This link stands to the right of a welding robot and carries everything above the elbow. Datum: the shoulder axis, x to the right, angles from forward toward the elbow.

- Shoulder drive's output: 128 mm disc, end face at x 84, twelve M10 on 100 mm, from 15°.
- Elbow drive's output, 614 mm up: 94 mm disc, face at x 84, twelve M8 on 72 mm, from 15°.
- The drives' cases reach x 74 at most.
- Shoulder buffers, 30 mm, at radius 117 and x 60, need a striker from 98° to 118°.
- Elbow buffers, 25 mm, at radius 86 and x 63 about the elbow, need one from 289.5° to 316.5°.

A 13 mm wire bundle arrives on the outside near the shoulder and leaves near the elbow, at both places in a 25 mm hose that is clipped to the arm; shield it between. Leaning fully forward, the inner front edge passes the pedestal 170 mm up. Peak torques are 1,450 N m at the shoulder and 600 at the elbow. Spatter is usual. 400 a year.

Stiffness matters most, and the wires need a way through, so the arm is a closed box. It is sand cast in A356 round one core. The core stands in two mouths of about 90 × 44 mm, which then let the wires in and out. The walls are mostly 10 to 12 mm, and the box bows outward at mid-length to give the bundle room. At its slimmer end 1,450 N m on about 100,000 mm³ gives under 20 MPa.

Both output seats are 8 mm deep and end at x 84, machined from the same side. Behind them a 16 mm web takes the screws, which are driven from outside through round recesses. The two strikers are cast on as lugs that reach in to x 52, across the buffers' middles. A shallow hollow of 400 mm radius takes off the inner front edge where it passes the pedestal.

CAD program (CadQuery, mm):

```python
"""Lower arm."""

import math
import cadquery as cq


def polar(radius, angle, centre=(0, 0)):
    return centre[0] + radius * math.cos(math.radians(angle)), centre[1] + radius * math.sin(math.radians(angle))


def ring(pcd, count, start=0.0, centre=(0, 0)):
    return [polar(pcd / 2, start + 360 * k / count, centre) for k in range(count)]


LOWER_ARM = 614
DRAFT = 1.5
STOCK = 3
SLOPE = math.tan(math.radians(DRAFT))
PITCH = {3: 0.5, 4: 0.7, 5: 0.8, 6: 1.0, 8: 1.25, 10: 1.5, 12: 1.75, 16: 2.0, 20: 2.5}
CLEAR = {3: 3.4, 4: 4.5, 5: 5.5, 6: 6.6, 8: 9, 10: 11, 16: 18}
RV60, RV25 = (128, 100, 10), (94, 72, 8)  # output, out_pcd, out_screw
RV60_STACK = (17, 23, 38, 60, 75, 86)
OUTPUT_SCREWS = 12
CLIP_BAND = 2.5
HOSE_D = 25


def clip_reach(d):
    """From a clip's screw to the middle of what it holds."""
    return d / 2 + CLIP_BAND + 6


MOTOR_X = -2  # the seats of the second and third motor
ARM_SEAT = MOTOR_X + RV60_STACK[5]
LUG_TIP = 52
ELBOW = (0, LOWER_ARM)
J2_STOP, J3_STOP = (117, 30, 108, 10), (86, 25, 303, 13.5)  # the buffers' place and size, the lug's bearing and half angle
J2_ZERO, J3_ZERO = polar(95.5, 60), polar(76, 240, ELBOW)  # at zero, a pin passes through the lower arm into turret and elbow housing
ARM_IN, ARM_OUT, ARM_PARTING, ARM_WEB = 76, 125, 101, ARM_SEAT + 16
ARM_ROWS = [(0, -88, 88, 79, 123, 6), (85, -72, 87, 79, 124, 6), (125, -60, 85, 79, 131, 6), (205, -46, 83, 79, 168, 4.5), (307, -40, 81, 79, 171, 4),
            (415, -42, 76, 79, 166, 4.5), (492, -52, 73, 79, 131, 6), (540, -62, 70, 79, 124, 6), (LOWER_ARM, -68, 68, 79, 123, 6)]
ARM_ROOM = [(118, -20, 50, 98, 116, 3), (150, -38, 70, 91, 128, 4), (210, -34, 72, 91, 158, 4.5), (307, -28, 70, 91, 160, 4.5),
            (410, -30, 64, 91, 156, 4.5), (470, -34, 60, 91, 128, 4), (503, -18, 44, 98, 116, 3)]
ARM_MOUTHS, MOUTH_L, MOUTH_W = [(14, 170), (12, 450)], 92, 44  # where the outer harness enters and leaves
HOLLOW_AT, HOLLOW_TURN, HOLLOW_R = (ARM_PARTING, 85, 170), 35, 400  # in the inner front edge: it clears pedestal and turret over the front buffer's stroke
ARM_PADS = [((0, 0), 79), (ELBOW, 60)]
ARM_SEATS, SEAT_LEAD = [(RV60[0], (0, 0)), (RV25[0], ELBOW)], 1  # lead: the chamfer at the mouth
ARM_RECESSES = [(126, (0, 0)), (92, ELBOW)]

# hole patterns: kind (drill, flat, ream through, tap, tap through), d, top, bottom, points
ARM_HOLES = [("drill", CLEAR[screw], ARM_SEAT, ARM_WEB + STOCK, ring(pcd, OUTPUT_SCREWS, 15, c)) for (_, pcd, screw), c in ((RV60, (0, 0)), (RV25, ELBOW))]
ARM_VENTS = ("tap through", 6, ARM_SEAT, ARM_WEB + STOCK, [(0, 0), ELBOW])
SHOULDER_CAP = (150, 138)
ELBOW_CAP = (116, 104)
CAP_TAPS = ("tap", 4, ARM_OUT, ARM_OUT - 10, ring(SHOULDER_CAP[1], 4, 45) + ring(ELBOW_CAP[1], 4, 45, ELBOW))
ARM_CLIPS, ARM_CLIP_X = [(10, 100), (10, 524)], 129  # the outer harness's middle at each clip; their pads
ARM_CLIP_POINTS = [(y - clip_reach(HOSE_D), z) for y, z in ARM_CLIPS]
ARM_CLIP_TAPS = ("tap through", 6, ARM_CLIP_X, ARM_CLIP_X - 12, ARM_CLIP_POINTS)
ARM_CLIP_PADS = [(y - 10, z) for y, z in ARM_CLIPS]
ARM_TOOLING = ("drill", 5, ARM_CLIP_X + 2, ARM_IN, ARM_CLIP_POINTS + [(58, z) for _, z in ARM_CLIPS])  # the casting is bolted down through these
ARM_ZERO_HOLES = ("ream through", 6, ARM_IN, ARM_OUT, [J2_ZERO, J3_ZERO])
ARM_EARTH, ARM_EARTH_X = [(14, 192)], 89
ARM_EARTH_SEAT = ("flat", 32, 96, ARM_EARTH_X, ARM_EARTH)  # inside the lower mouth, left bare
ARM_EARTH_TAP = ("tap through", 6, ARM_IN, ARM_EARTH_X + 2, ARM_EARTH)


def on(level, point=(0, 0)):
    """The work plane that faces +X at this level, with its origin at the point."""
    return cq.Workplane("YZ", origin=(level, *point))


def spin(points, centre=(0, 0)):
    """Revolves an outline of (diameter, x) about the line along x through the centre."""
    outline = [(x, d / 2) for d, x in points]
    return cq.Workplane("XY", origin=(0, *centre)).polyline(outline).close().revolve(360, (0, 0, 0), (1, 0, 0))


def slab(level, centre, width, height, amount, radius, taper):
    outline = cq.Sketch().rect(width, height).vertices().fillet(radius)
    return on(level, centre).placeSketch(outline).extrude(amount, taper=taper)


def drill(kind, d, top, bottom, points):
    """The tools of a hole pattern. A blind thread has its pilot drilled deeper, and ends in the drill's point."""
    if kind != "tap":
        return on(top).pushPoints(points).circle(d / 2).extrude(bottom - top)
    pilot, end = round(d - PITCH[d], 1), bottom - 2 * PITCH[d]
    outline = [(0, top), (d, top), (d, bottom), (pilot, bottom), (pilot, end), (0, end - 0.18 * pilot)]
    return cq.Workplane().newObject([spin(outline, p).val() for p in points])


def lug(stop, centre):
    """A drafted sector from the parting down to the lug's tip."""
    place, buffer, bearing, half = stop
    high = ARM_PARTING - LUG_TIP
    outline = on(ARM_PARTING, centre)
    for offset, inset in ((0, 0), (-high, SLOPE * high)):
        inner = place - buffer / 2 - 1 + inset
        outer = place + buffer / 2 + 1 - inset
        a, b = (half - math.degrees(math.asin(inset / radius)) for radius in (inner, outer))
        outline = (
            outline.workplane(offset=offset)
            .moveTo(*polar(inner, bearing - a))
            .threePointArc(polar(inner, bearing), polar(inner, bearing + a))
            .lineTo(*polar(outer, bearing + b))
            .threePointArc(polar(outer, bearing), polar(outer, bearing - b))
            .close()
        )
    return outline.loft()


def section(row, parting):
    """One outline. Fullness 2 is an ellipse and 8 nearly square."""
    level, a0, a1, x0, x1, fullness = row
    middle, half, spans, edges = (a0 + a1) / 2, (a1 - a0) / 2, 16, []
    for high in (x1 - parting, x0 - parting):
        lean, fine = min(SLOPE * abs(high), 0.6 * half), []
        for k in range(401):
            cos, sin = math.cos(k * math.pi / 400), math.sin(k * math.pi / 400)
            across, rise = math.copysign(abs(cos) ** (2 / fullness), cos), abs(sin) ** (2 / fullness) * (0 < k < 400)
            fine.append(cq.Vector(parting + high * rise, middle + (half - lean * rise) * across, level))
        run = [0]
        for a, b in zip(fine, fine[1:]):
            run.append(run[-1] + (b - a).Length)
        points, i = [fine[0]], 0
        for k in range(1, spans):
            s = run[-1] * k / spans
            while run[i + 1] <= s:
                i += 1
            points.append(fine[i] + (fine[i + 1] - fine[i]) * ((s - run[i]) / (run[i + 1] - run[i])))
        points.append(fine[-1])
        ways = [cq.Vector(way * high, -lean, 0).normalized() * (run[-1] / spans) for way in (1, -1)]
        edges.append(cq.Edge.makeSpline(points, tangents=ways, parameters=list(range(spans + 1)), scale=False))
    return cq.Wire.assembleEdges(edges)


def barrel(row, way):
    """Rows that close a body beyond this row with half a barrel about x."""
    level, a0, a1, x0, x1, fullness = row
    radius, middle, x, rows = (a1 - a0) / 2, (a0 + a1) / 2, (x0 + x1) / 2, []
    for angle in (10, 20, 30, 40, 50, 60, 68, 75, 81, 85):
        out, half = math.sin(math.radians(angle)), radius * math.cos(math.radians(angle))
        wide = (1 - out ** (2 * fullness)) ** (1 / fullness) * (x1 - x0) / 2
        rows.append((level + way * radius * out, middle - half, middle + half, x - wide, x + wide, fullness))
    return rows[::way]


def even(rows, count):
    """Rows at even steps, on curves that pass through the given ones and never overshoot them."""
    steps = [math.hypot(b[0] - a[0], max(abs(v - u) for u, v in zip(a[1:5], b[1:5]))) for a, b in zip(rows, rows[1:])]
    rates = [[(v - u) / h for u, v in zip(a, b)] for a, b, h in zip(rows, rows[1:], steps)]
    slopes = [rates[0], *([2 * p * q / (p + q) if p * q > 0 else 0 for p, q in zip(a, b)] for a, b in zip(rates, rates[1:])), rates[-1]]
    out = []
    for i in range(count):
        s, k = i * sum(steps) / (count - 1), 0
        while k < len(steps) - 1 and s > steps[k]:
            s, k = s - steps[k], k + 1
        t, h = s / steps[k], steps[k]
        out.append([(1 + 2 * t) * (1 - t) ** 2 * a + t * (1 - t) ** 2 * h * p + t * t * (3 - 2 * t) * b + t * t * (t - 1) * h * q for a, b, p, q in zip(rows[k], rows[k + 1], slopes[k], slopes[k + 1])])
    return out


def body(rows, count, parting):
    """A smooth solid along z through the rows."""
    return cq.Workplane(obj=cq.Solid.makeLoft([section(row, parting) for row in even(rows, count)]))


def arm_skin():
    skin = body([*barrel(ARM_ROWS[0], -1), *ARM_ROWS, *barrel(ARM_ROWS[-1], 1)], 56, ARM_PARTING)
    hollow = on(-50, (HOLLOW_R, 0)).circle(HOLLOW_R).extrude(70)
    skin = skin.cut(hollow.rotate((0, 0, 0), (0, 0, 1), HOLLOW_TURN).translate(HOLLOW_AT))
    for centre, radius in ARM_PADS:
        skin = skin.union(spin([(0, ARM_IN - STOCK), (2 * radius, ARM_IN - STOCK), (2 * radius + 4, ARM_PARTING), (2 * radius, ARM_OUT + STOCK), (0, ARM_OUT + STOCK)], centre))
    for pad in ARM_CLIP_PADS:
        skin = skin.union(slab(ARM_PARTING + 5, pad, 50, 24, ARM_CLIP_X + 2 - ARM_PARTING - 5, 8, 3))
    for stop, centre in ((J2_STOP, (0, 0)), (J3_STOP, ELBOW)):
        skin = skin.union(lug(stop, centre))
    return skin


def arm_room():
    room = body(ARM_ROOM, 24, ARM_PARTING + 6)
    for centre in ARM_MOUTHS:
        room = room.union(slab(112, centre, MOUTH_W + 2, MOUTH_L, 80, MOUTH_W / 2, DRAFT))
    return room


arm = arm_skin().cut(arm_room())
for centre, radius in ARM_PADS:
    arm = arm.cut(on(ARM_IN, centre).circle(radius + 3).extrude(-10))
    arm = arm.cut(on(ARM_OUT, centre).circle(radius + 3).extrude(10))
for pad in ARM_CLIP_PADS:
    arm = arm.cut(on(ARM_CLIP_X, pad).rect(54, 26).extrude(5))
for d, centre in ARM_SEATS:
    arm = arm.cut(spin([(0, ARM_IN), (d + 2 * SEAT_LEAD, ARM_IN), (d, ARM_IN + SEAT_LEAD), (d, ARM_SEAT), (0, ARM_SEAT)], centre))
for d, centre in ARM_RECESSES:
    arm = arm.cut(on(ARM_OUT, centre).circle(d / 2).extrude(ARM_WEB - ARM_OUT))
for holes in (*ARM_HOLES, ARM_VENTS, CAP_TAPS, ARM_CLIP_TAPS, ARM_ZERO_HOLES, ARM_EARTH_SEAT, ARM_EARTH_TAP, ARM_TOOLING):
    arm = arm.cut(drill(*holes))

result = arm
```
